In each latch of a telescopic ladder a spring pushes a pin toward the stile. This part passes the spring's push to the pin, and lets the rung below withdraw the pin. Distances run inward from the rung's end, with the pin locked.

- Pin: 8 mm. A blade 6 mm long and 3.6 mm high runs from the rung's front to the pin's side at 17 mm and is fixed there.
- Spring: 10.4 mm across, round the pin, 3 to 12 N. It needs its seat at 27 mm or less.
- Two wedges rise from below, each 5 mm thick and centred 11.5 mm either side of the pin. Their flanks lean 30° from upright. They end 0.4 mm short of the rung's end, with tips 5.1 mm further toward the stile. They must hold the latch 5.4 mm back.
- Room: 29.4 mm wide, 11.5 mm below the pin's axis and 9 mm above, and 7 mm beyond the rung's end.
- It must be easy to spot through a 4.1 mm hole in the rung's front, at 4.5 mm and level with the pin, when the latch is back. While the pin is locked, the slider at the blade's front end covers the hole.

800,000 a year.

Spring and wedges act at different places, so the part is a frame: two cheeks for the wedges, joined by two cross walls on the pin. Red acetal slides well on the wedges and is seen through the hole. It is moulded in a multi-cavity tool, with 3 mm walls throughout.

The cheeks' middles lie 12.7 mm either side of the pin. Their noses reach 5.8 mm beyond the rung's end, so wedges that stop at 0.4 mm push them back by exactly 5.4 mm. The lower corner of each nose is cut back by 1.2 mm at 30°, which leaves about 1 mm for the wedge's tip to enter.

The cross walls have 8.2 mm holes for the pin, and the rear one ends at 26 mm as the spring's seat. The blade passes through a 6.2 x 3.8 mm window in the front cheek and locks the frame to the pin, so it needs no fastening of its own. The other cheek has the same window, so one part serves both ends of the rung.

CAD program (CadQuery, mm):

```python
"""Release lug. A frame slipped on the pin and keyed by the blade: the spring bears on its back, the wedges on the ramps of its cheeks."""

import math

import cadquery as cq

DRAFT = 0.6
FIT = 0.1
RUNG_W = 40
WEDGE_ANGLE = 30
WEDGE_GAP = 0.4  # from the wedges to the rung's end
HELD = 5.4  # so far back the wedges hold it
PIN_D = 8
BLADE_X, BLADE_W, BLADE_T = 17, 6, 3.6
LUG_Y, LUG_BAY, LUG_WALL, LUG_BELOW, LUG_ABOVE, LUG_RAMP = 12.7, 12, 3, 11, 7, 1.2
LUG_END = BLADE_X + LUG_BAY / 2 + LUG_WALL

nose = -WEDGE_GAP - HELD
height = LUG_BELOW + LUG_ABOVE
lean = height * math.tan(math.radians(DRAFT))


def drafted(x0, x1, width, spread):
    """A block from x0 to x1 at the foot of the lug, each side moved out by spread at the top."""
    return (
        cq.Workplane("XY", origin=((x0 + x1) / 2, 0, -LUG_BELOW))
        .rect(x1 - x0, width)
        .workplane(offset=height)
        .rect(x1 - x0 + 2 * spread, width + 2 * spread)
        .loft(ruled=True)
    )


inside = 2 * LUG_Y - LUG_WALL
bay = drafted(BLADE_X - LUG_BAY / 2, BLADE_X + LUG_BAY / 2, inside, lean)
mouth = drafted(nose - LUG_WALL, BLADE_X - LUG_BAY / 2 - LUG_WALL, inside, lean)

ramp_x = nose + LUG_RAMP
ramp_end = ramp_x - height * math.tan(math.radians(WEDGE_ANGLE))
ramps = (
    cq.Workplane("XZ")
    .polyline([(ramp_x, -LUG_BELOW), (ramp_end, LUG_ABOVE), (ramp_end, -LUG_BELOW)])
    .close()
    .extrude(LUG_Y + LUG_WALL, both=True)
)

blade = cq.Workplane("XY", origin=(BLADE_X, 0, 0)).box(
    BLADE_W + 2 * FIT, RUNG_W, BLADE_T + 2 * FIT
)
pin = cq.Workplane("YZ").circle(PIN_D / 2 + FIT).extrude(2 * LUG_END)

result = (
    drafted(nose, LUG_END, 2 * LUG_Y + LUG_WALL, -lean)
    .cut(bay)
    .cut(mouth)
    .cut(ramps)
    .cut(blade)
    .cut(pin)
)
```
